Closing the back of a blown servo motor, this shield carries the rear bearing and lets cooling air through to the housing's outer ribs. Zero is the joint with the housing, counted rearward. The housing's bore is 131 mm, 9 mm deep. The bearing, 52 mm across and 15 mm wide, begins at -3 mm and must slide; a wave washer behind it works at 2.4 mm height and 100 N. Radial load is under 220 N. Four M8 rods on a 156 mm circle, the first at 56°, clamp with 7 kN each. The 20 mm shaft runs through to a resolver 36.83 mm across with a 3 mm land, which seats at 17.3 mm, held by two M4 screws 32 mm either side of the axis. Its sealed cover has an 82 mm bore and three M4 screws on a 104 mm circle, the first at 60°. A 172 mm wide air hood with four M5 screws on a 172 mm circle at 45° meets the shield at 18 mm; round each screw it has a pilot 8.5 mm across and 2 mm long. Cables of 3.5 and 5 mm pass forward at radii of 36 and 53.5 mm, near the top, sealed by grommets for 6 and 8 mm holes in walls of 5 and 3 mm. On top of the housing stands a signal box, whose foot ends 0.5 mm short of the joint and whose wall overhangs the shield from 83.8 mm above the axis. IP54 inside; 2,500 a year.

So many bosses, ribs and openings in thin walls call for a die casting, in A380. Air and the sealed interior have to cross here, so I separate them with a drum: bearing, resolver and cables lie inside it, and four windows lie between it and an eight-sided shroud with walls about 3 mm thick.

Six ribs tie the bearing hub to the drum. The bearing seat is turned to 52.02 mm, so the outer ring can slide, and runs 2.4 mm past the bearing for the wave washer. Behind it stands a web of 2.9 mm, and on its far side a pocket 2.7 mm deep centres the resolver. The resolver's 3 mm land therefore stands 0.3 mm proud, for clamps to press on.

A platform 81.7 mm across and 2 mm high centres the cover. The front rim has an O-ring groove. The hood's M5 threads have shallow counterbores for its pilots.

CAD program (CadQuery, mm):

```python
"""Rear shield."""

import math
import cadquery as cq

FRAME = 165
AXIS_HEIGHT = FRAME / 2
LUG_T = 19
TIE_PCD, TIE_ANGLE = 156, 56
RIM_D, RIM_L, RIM_PLAY = 131, 8, 0.06
RIM_GROOVE_D = 127.8
GROOVE_W = 2.7
RIM_GROOVE_FROM = 2.6
LEAD_IN = 0.5
REAR_BEARING, REAR_BEARING_AT = (25, 52, 15), 284
BEARING_PLAY = 0.02  # seats H7
WAVE_HIGH = 2.4
HOUSING_AT = LUG_T
HOUSING_L = 268
SHIELD_AT = HOUSING_AT + HOUSING_L
SHIELD_L = 18
HOOD_W, HOOD_TOP, HOOD_SIDE, HOOD_WALL = 172, 79, 98, 3
DIE_STOCK = 0.5  # machining stock on die castings
SHIELD_FLOOR, SHIELD_WALL, TIE_PAD_D = 5, 3, 14.5
DRUM_D, DRUM_BORE, WINDOW_D, WINDOW_W = 133, 121, 138, 71
WINDOW_WING = (73.5, 46)  # the side windows run on to the outer grooves: from x, to y
REAR_HUB_D, REAR_HUB_HOLE, PLATFORM_H = 60, 26, 2
HOOD_PCD = 172
HOOD_BOSS_D = 11
HOOD_PILOT_SEAT = (8.8, 2.3)  # diameter and depth
RESOLVER_LEAD = (36, 90)
RESOLVER_LEAD_D = 6
BLOWER_LEAD = (53.5, 100)
BLOWER_LEAD_D = 8
RESOLVER_D = 36.83
RESOLVER_LAND = 3
CLAW_R = 32
CLAW_PRESS = 0.3
RESOLVER_SEAT = RESOLVER_LAND - CLAW_PRESS
COVER_BORE = 82
COVER_PCD = 104
COVER_ANGLE = 60
TAP_DRILL = {2.5: 2.05, 3: 2.5, 4: 3.3, 5: 4.2, 8: 6.8, 12: 10.5, 16: 14.5, 20: 18.5}
CLEAR = {3: 3.4, 4: 4.5, 5: 5.5, 8: 9}
CLAW_THREAD = (4, 8.5, 10)
COVER_THREAD = (4, 9.5, 11)
HOOD_THREAD = (5, 13.5, 15)


def polar(radius, angle):
    return radius * math.cos(math.radians(angle)), radius * math.sin(math.radians(angle))


def circle_of(pcd, count, first=0):
    return [polar(pcd / 2, first + 360 * k / count) for k in range(count)]


def corners_of(length, width):
    return [(-length / 2, -width / 2), (length / 2, -width / 2), (length / 2, width / 2), (-length / 2, width / 2)]


def level(points, z):
    return [(x, y, z) for x, y in points]


def lean(angle, depth):
    return depth * math.tan(math.radians(angle))


TIE_HOLES = circle_of(TIE_PCD, 4, TIE_ANGLE)
HOOD_HOLES = circle_of(HOOD_PCD, 4, 45)
CLAW_HOLES = circle_of(2 * CLAW_R, 2)
COVER_HOLES = circle_of(COVER_PCD, 3, COVER_ANGLE)


def outline(*corners):
    """A flat outline through corners (x, y), rounded where they are (x, y, radius)."""
    flat = cq.Sketch().polygon([c[:2] for c in corners + corners[:1]])
    for x, y, radius in [c for c in corners if len(c) == 3]:
        flat = flat.vertices(cq.NearestToPointSelector((x, y, 0))).fillet(radius).reset()
    return flat


def section(*corners):
    """Half the section of a round piece, through corners (radius, z)."""
    return cq.Workplane("XZ").placeSketch(outline(*corners))


def copies(piece, points):
    """The piece, set at each of the points."""
    return cq.Workplane("XY").pushPoints(points).eachpoint(lambda loc: piece.moved(loc))


def post(d, height, draft=2):
    """A drafted boss or core pin that is d across at z = 0 and grows toward z = -height."""
    return cq.Solid.makeCone(d / 2 + lean(draft, height), d / 2, height, cq.Vector(0, 0, -height))


def core_pin(d, depth):
    """The cored lead of a hole that is drilled and tapped afterwards, or a tie rod's hole, which stays as cast."""
    return cq.Solid.makeCone(d / 2 - lean(2, depth), d / 2, depth, cq.Vector(0, 0, -depth))


def blind_thread(size, thread, drilled):
    """The room of a tapped blind hole, from its mouth at z = 0 down to the drill's point."""
    core = TAP_DRILL[size] / 2
    return section((0, 0), (size / 2, 0), (size / 2, -thread), (core, -thread), (core, -drilled), (0, -drilled - lean(20, core))).revolve().val()


def rim_groove(shoulder, way):
    """The section that the lathe takes from a centring rim which stands on z = shoulder and points up (1) or down (-1)."""
    rim, root = (RIM_D - RIM_PLAY) / 2, RIM_GROOVE_D / 2
    corners = [(rim, 0), (rim, RIM_GROOVE_FROM), (root, RIM_GROOVE_FROM), (root, RIM_GROOVE_FROM + GROOVE_W), (rim, RIM_GROOVE_FROM + GROOVE_W), (rim, RIM_L - LEAD_IN), (rim - LEAD_IN, RIM_L), (55, RIM_L), (55, RIM_L + 5), (110, RIM_L + 5), (110, 0)]
    return section(*[(r, shoulder + way * z) for r, z in corners])


def octagon(inset=0):
    """The outline of rear shield and hood; the top stands lower, to clear the signal box."""
    side, diagonal = HOOD_W / 2 - inset, (HOOD_W + HOOD_SIDE) / 2 - inset * math.sqrt(2)
    top, bottom = HOOD_TOP - inset, AXIS_HEIGHT - inset
    half = [(diagonal - bottom, -bottom), (side, side - diagonal), (side, diagonal - side), (diagonal - top, top)]
    return outline(*[(x, y, 2) for x, y in half + [(-x, y) for x, y in reversed(half)]])


def facing_down(z):
    return cq.Workplane(cq.Plane(origin=(0, 0, z), xDir=(1, 0, 0), normal=(0, 0, -1)))


def corner_bosses(z, height):
    """The four bosses of the hood's screws, each run into its slanted wall"""
    reach = (HOOD_W + HOOD_SIDE) / 2 / math.sqrt(2) - HOOD_WALL + 0.8 - HOOD_PCD / 2
    near, r = HOOD_PCD / 2, HOOD_BOSS_D / 2
    boss = (
        facing_down(z)
        .moveTo(near + reach, r)
        .lineTo(near, r)
        .threePointArc((near - r, 0), (near, -r))
        .lineTo(near + reach, -r)
        .close()
        .extrude(height, taper=-2)
    )
    return [boss.rotate((0, 0, 0), (0, 0, 1), angle) for angle in (45, 135, 225, 315)]


REAR_SEAT_FROM = REAR_BEARING_AT - SHIELD_AT - 1
REAR_SEAT_TO = REAR_BEARING_AT - SHIELD_AT + REAR_BEARING[2] + WAVE_HIGH
PLATFORM_D, PLATFORM_Z = COVER_BORE - 0.3, SHIELD_L + PLATFORM_H
RESOLVER_SEAT_D = RESOLVER_D + 0.04


def rear_shield_casting():
    """Bearing hub and drum inside an eight-sided shroud; the air leaves by four windows between them."""
    s, rim, drum, hub, seat = DIE_STOCK, RIM_D / 2, DRUM_D / 2, REAR_HUB_D / 2, REAR_BEARING[1] / 2
    back, inside, hole = SHIELD_L + s, SHIELD_L - SHIELD_WALL, REAR_HUB_HOLE / 2 - s
    casting = cq.Workplane("XY", origin=(0, 0, -s)).placeSketch(octagon()).extrude(back + s, taper=1)
    casting = casting.cut(
        cq.Workplane("XY", origin=(0, 0, SHIELD_FLOOR)).placeSketch(octagon(HOOD_WALL + 0.4)).extrude(back - SHIELD_FLOOR, taper=-2.5)
    )

    windows = octagon(HOOD_WALL + 0.4 + lean(2.5, SHIELD_FLOOR + s)).circle(WINDOW_D / 2, mode="s")
    edge, (wing_x, wing_y) = WINDOW_W / 2, WINDOW_WING
    bridge = [(edge, edge), (wing_x, edge), (wing_x, wing_y), (HOOD_W, wing_y), (edge, HOOD_W)]
    for sx, sy in corners_of(2, 2):
        points = [(sx * x, sy * y) for x, y in bridge[:: int(sx * sy)]]
        windows = windows.polygon(points + points[:1], mode="s")
    windows = windows.clean().vertices().fillet(2).reset()
    casting = casting.cut(cq.Workplane("XY", origin=(0, 0, -s)).placeSketch(windows).extrude(SHIELD_FLOOR + s, taper=-2))

    # All that follows lies inside
    casting = casting.cut(cq.Workplane("XY").cylinder(3 * SHIELD_L, drum - 2))
    casting = casting.union(section(
        (hole, REAR_SEAT_TO - s), (seat - 0.8, REAR_SEAT_TO - s, 0.8), (seat - 0.3, REAR_SEAT_FROM - s), (hub, REAR_SEAT_FROM - s), (hub + 0.8, inside, 1),
        (DRUM_BORE / 2 - 0.9, inside, 1), (DRUM_BORE / 2, -RIM_L - s), (rim + 0.3, -RIM_L - s), (rim + 0.6, -s), (drum + 0.2, -s), (drum + 0.2, SHIELD_FLOOR), (drum - 0.4, back),
        (PLATFORM_D / 2 + 0.6, back), (PLATFORM_D / 2 + 0.4, PLATFORM_Z + s), (RESOLVER_D / 2 - 0.3, PLATFORM_Z + s), (RESOLVER_D / 2 - 0.6, PLATFORM_Z - RESOLVER_SEAT + s), (hole + 0.2, PLATFORM_Z - RESOLVER_SEAT + s)).revolve())
    ribs = (
        facing_down(inside + 1)
        .polarArray((hub + DRUM_BORE / 2) / 2, 0, 360, 6)
        .rect(DRUM_BORE / 2 - hub + 3, 3.2)
        .extrude(9, taper=3)
    )
    casting = casting.union(ribs)
    casting = casting.union(copies(
        cq.Solid.makeCone(3.8, 4.3, 11.5 - PLATFORM_H),
        level(CLAW_HOLES, PLATFORM_Z - CLAW_THREAD[2] - 3) + level(COVER_HOLES, SHIELD_L - COVER_THREAD[2] - 3)))
    casting = casting.union(copies(cq.Solid.makeCone(4.3, 4.4, 2.5), level(COVER_HOLES, inside + 1 - 2.5)))
    casting = casting.union(copies(post(TIE_PAD_D, back - SHIELD_FLOOR + 1), level(TIE_HOLES, back)))
    for boss in corner_bosses(back, back - SHIELD_FLOOR + 1):
        casting = casting.union(boss)
    casting = casting.cut(copies(core_pin(TAP_DRILL[5] - 0.3, 11), level(HOOD_HOLES, back)))
    casting = casting.cut(copies(core_pin(CLEAR[8] + 0.8, back + s), level(TIE_HOLES, back)))
    return casting.cut(copies(core_pin(TAP_DRILL[4] - 0.2, 8), level(CLAW_HOLES, PLATFORM_Z + s) + level(COVER_HOLES, back)))


seat, pocket, hole = (REAR_BEARING[1] + BEARING_PLAY) / 2, RESOLVER_SEAT_D / 2, REAR_HUB_HOLE / 2
floor, c = PLATFORM_Z - RESOLVER_SEAT, LEAD_IN
shield = rear_shield_casting()
shield = shield.cut(rim_groove(0, -1).revolve())
shield = shield.cut(section(
    (0, -10), (35, -10), (35, REAR_SEAT_FROM), (seat + c, REAR_SEAT_FROM), (seat, REAR_SEAT_FROM + c), (seat, REAR_SEAT_TO), (hole, REAR_SEAT_TO), (hole, floor), (pocket, floor),
    (pocket, PLATFORM_Z - c), (pocket + c, PLATFORM_Z), (PLATFORM_D / 2 - c, PLATFORM_Z), (PLATFORM_D / 2, PLATFORM_Z - c), (PLATFORM_D / 2, SHIELD_L), (110, SHIELD_L), (110, 30), (0, 30)).revolve())
for holes, z, thread in ((CLAW_HOLES, PLATFORM_Z, CLAW_THREAD), (COVER_HOLES, SHIELD_L, COVER_THREAD), (HOOD_HOLES, SHIELD_L, HOOD_THREAD)):
    shield = shield.cut(copies(blind_thread(*thread), level(holes, z)))
# seats for the hood's pilots
shield = shield.cut(
    cq.Workplane("XY", origin=(0, 0, SHIELD_L)).pushPoints(HOOD_HOLES).circle(HOOD_PILOT_SEAT[0] / 2).extrude(-HOOD_PILOT_SEAT[1])
)
for lead, d in ((RESOLVER_LEAD, RESOLVER_LEAD_D), (BLOWER_LEAD, BLOWER_LEAD_D)):
    shield = shield.cut(cq.Workplane("XY").pushPoints([polar(*lead)]).circle(d / 2).extrude(FRAME, both=True))

result = shield
```
